Four uprights carry the air unit and the head of a service robot. This note covers one of them; all four are alike, so 4,000 are needed a year.

Heights are from its foot, which stands on a 4 mm steel plate and is held by an M5 × 16 screw from below. Three sheet decks each lay a flange against its inner face:
- M5 screws pass right through the upright into nuts in the flanges, at 88, 317 and 459.
- 3 mm spring pins, 20 long, stand out of the inner face into the flanges, at 78, 327 and 449. They set the decks' heights.

The outer cover leaves 30 mm outward from the inner face, washers and screw heads included, and 25 mm at its ribs, which lie away from the screws. A hand on the edge of the robot's top presses or pulls one upright with about 180 N, and a shove on the tower does so with about 160 N. Dry indoor air.

At 180 N strength hardly matters: at a screw's hole about 158 mm² of section remain, so the stress is 1.1 MPa. What counts is a straight piece with holes at true heights, and no tool to pay for.

A stock 20 × 20 slotted profile in 6063-T6 gives that. It is sawn to 470 mm, which ends 11 mm above the top screw. At 20 mm it leaves 10 mm for washers and heads under the cover, and 5 mm at the ribs.

Its 4.2 mm core hole is already the tapping size for M5. The foot is threaded 14 deep, and the screw enters by 12.

The six cross holes are drilled in a jig, all in one direction through the middle of the slots. The screws get 5.5 mm of clearance and the pins a tight 3 mm, so the pins locate and the screws only clamp. The pins are gripped in the two walls of the core.

CAD program (CadQuery, mm):

```python
"""Post."""

import cadquery as cq

SHEET = 2  # decks and brackets
CLEAR = {3: 3.4, 4: 4.5, 5: 5.5, 6: 6.6}  # clearance holes by thread
PIN_D = 3
CHASSIS_Z = 70
CHASSIS_T = 5
PLATE = 4
PILLAR_L = 131
MID_Z = CHASSIS_Z + CHASSIS_T + PILLAR_L
UPPER_Z = MID_Z + PLATE + PILLAR_L
POST = 20
POST_L = 470
POST_THREAD = 14
POST_Z = UPPER_Z + PLATE
DECK_SCREW = 11
DECK_PIN = 21
FILTER_DECK_Z = 442
FAN_DECK_Z = 651
TOP_DECK_Z = 813
POST_HOLES, POST_PINS = (
    (FILTER_DECK_Z + SHEET - reach, FAN_DECK_Z + reach, TOP_DECK_Z + SHEET - reach)
    for reach in (DECK_SCREW, DECK_PIN)
)


def mirrored(corners):
    """The right half of an outline, and its image across the y axis."""
    return [*corners, *[(-x, y) for x, y in reversed(corners)]]


POST_SLOT = mirrored([(3.1, POST / 2), (3.1, 8.2), (5.5, 8.2), (5.5, 6.8), (2.9, 4.2)])
POST_BORE = 4.2

post = cq.Workplane("XY").rect(POST, POST).extrude(POST_L).edges("|Z").fillet(1.5)

slot = cq.Workplane("XY").polyline(POST_SLOT).close().extrude(POST_L)
for angle in (0, 90, 180, 270):
    post = post.cut(slot.rotate((0, 0, 0), (0, 0, 1), angle))

post = post.cut(cq.Workplane("XY").circle(POST_BORE / 2).extrude(POST_L))
post = post.cut(cq.Workplane("XY").circle(5 / 2).extrude(POST_THREAD))

for diameter, heights in ((CLEAR[5], POST_HOLES), (PIN_D, POST_PINS)):
    post = post.cut(
        cq.Workplane("YZ")
        .pushPoints([(0, z - POST_Z) for z in heights])
        .circle(diameter / 2)
        .extrude(POST / 2, both=True)
    )

result = post
```
